Four leads enter a drone's motor controller through one 16 mm hole in its 1.5 mm aluminium cover: two supply leads of 5 mm, a signal lead of 3 mm and a lamp lead of 2 mm. The part that seals them must keep out rain with the cover facing up or down, keep the leads off the metal edge under vibration, and go in by hand from outside, where a clamp with a 23 mm hole surrounds it. The yearly need is 3,000.

Rain can stand on this cover, so one shared opening for four leads would leak between them. Each lead gets a hole of its own, 0.2 mm under its diameter. EPDM bears weather and stretches enough for this, and the piece is compression-moulded.

The two supply leads lie 3.3 mm either side of the middle, and the thin ones sit beside them. The thinnest web between two holes is 1.3 mm.

The body is 16.4 mm in the 16 mm hole, so it seals on the edge too. A flange 22 mm across and 2 mm thick lies on the outside and fits within the clamp's 23 mm hole. Inside, a 17.6 mm bead snaps behind the cover; it tapers to 15.6 mm so that it can be pushed in by hand.

CAD program (OpenSCAD, mm):

```openscad
// Pod grommet. Snaps into the cover, which lies from z = 0 to its thickness, and grips each lead in a hole of its own.

$fn = 96;
eps = 0.01;

COVER_T = 1.5;
// the grommets' holes are this much under their leads, and their bodies over their seats
LEAD_GRIP = 0.2;
SEAL_GRIP = 0.4;
SUPPLY_D = 5;
SIGNAL_D = 3;
LAMP_LEAD_D = 2;
POD_GROMMET_HOLE = 16;
POD_GROMMET_FLANGE = [22, 2];  // diameter, height
POD_GROMMET_BEAD = [17.6, 1.6];
// the four leads' holes in it
SUPPLY_Y = 3.3;
THIN_LEAD_X = 5;
THIN_LEAD_Y = 2.1;

seat = (POD_GROMMET_HOLE + SEAL_GRIP) / 2;
flange = POD_GROMMET_FLANGE[0];
low = POD_GROMMET_FLANGE[1];
bead = POD_GROMMET_BEAD[0];
high = POD_GROMMET_BEAD[1];

module body() {
    rotate_extrude()
        polygon([
            [0, -low],
            [flange / 2, -low],
            [flange / 2, 0],
            [seat, 0],
            [seat, COVER_T],
            [bead / 2, COVER_T],
            [bead / 2, COVER_T + 0.4],
            [POD_GROMMET_HOLE / 2 - 0.2, COVER_T + high],
            [0, COVER_T + high]
        ]);
}

module lead_hole(x, y, d) {
    translate([x, y, -low - eps])
        cylinder(d = d - LEAD_GRIP, h = low + COVER_T + high + 2 * eps);
}

module grommet() {
    difference() {
        body();
        lead_hole(0, -SUPPLY_Y, SUPPLY_D);
        lead_hole(0, SUPPLY_Y, SUPPLY_D);
        lead_hole(THIN_LEAD_X, THIN_LEAD_Y, SIGNAL_D);
        lead_hole(THIN_LEAD_X, -THIN_LEAD_Y, LAMP_LEAD_D);
    }
}

grommet();
```
